- The part sits on a motor shaft that turns at 3,030 rpm. It carries an optical encoder disc and backs the wave spring of a slipping brake.
- Shaft: Ø27.96, with a 3 mm keyway running under the part.
- Datum: the spring's upper face. The spring covers Ø28.2 to Ø37 and pushes up with 405 N.
- A circlip, Ø32.4 outside, stops the part 4.8 mm above the datum.
- Disc: Ø33 bore, Ø50 outside, 0.6 thick, underside 4.0 mm above the datum. The circlip mustn't press on it.
- The disc must keep its angle on the shaft when the brake slips, at up to 2.4 N m.
- Greased brake faces lie just below.
- Quantity: 4,500 a year.

The disc loses its zero if this hub creeps on the shaft, so the Ø28 bore leaves 0.02 mm all round for retaining compound. The washers' tabs take most of the brake's torque, but even with all 2.4 N m the bond would carry only 2,400 / 14 = 171 N on about 370 mm², or 0.5 MPa. No key or set screw is needed. But the brake's grease would spoil the bond, so shaft and bore are degreased first, and the bore is wetted only thinly, lest compound run down the keyway into the brake.

The lower flange is Ø39 and 4 mm thick, so the spring lies on its flat face, but for 0.3 mm over the bore's chamfer. Above it a Ø32.96 collar centres the disc. The collar ends 0.2 mm above the disc, so the circlip bears on the hub and leaves the disc free. What keeps the disc from turning is glue, on the 3 mm wide ring of the flange's upper face that it lies on. The spring's 405 N make about 2 MPa under the clip, which 6061-T6 carries easily.

All the faces are round, so the hub is turned from bar. Bore and collar can be finished in one holding, which keeps the disc's track true to the shaft.

The part in CadQuery (millimetres):

```python
"""Large encoder hub. z points up, as in the brief, but its zero lies 22.5 below the spring's upper face."""

import cadquery as cq

EDGE = 0.4  # lead-in chamfers
FIT = 0.02
STAR_AT, STAR_T = 7, 1
WASHER_T = 1
BRAKE_WAVE_T = 2.5
HUB_AT = STAR_AT + STAR_T + WASHER_T + BRAKE_WAVE_T
DISC_AT = 15.5
HUB_TOP = 16.3

seat_r = 14
deck = 11
washer_r = 18.5
disc_bore = seat_r + 2.5

# Bonded on the shaft, so that the disc keeps its zero when the brake catches.
# It backs the brake's wave spring, whose thrust the circlip takes.
low, face, high = deck + HUB_AT, deck + DISC_AT, deck + HUB_TOP

result = (
    cq.Workplane("XY", origin=(0, 0, low))
    .circle(washer_r + 1)
    .extrude(face - low)
    .faces(">Z")
    .workplane()
    .circle(disc_bore - FIT)
    .extrude(high - face)
    .faces(">Z")
    .edges()
    .chamfer(0.2)
    .faces(">Z")
    .workplane()
    .hole(2 * seat_r)
    .faces("<Z")
    .edges()
    .chamfer(EDGE)
)
```
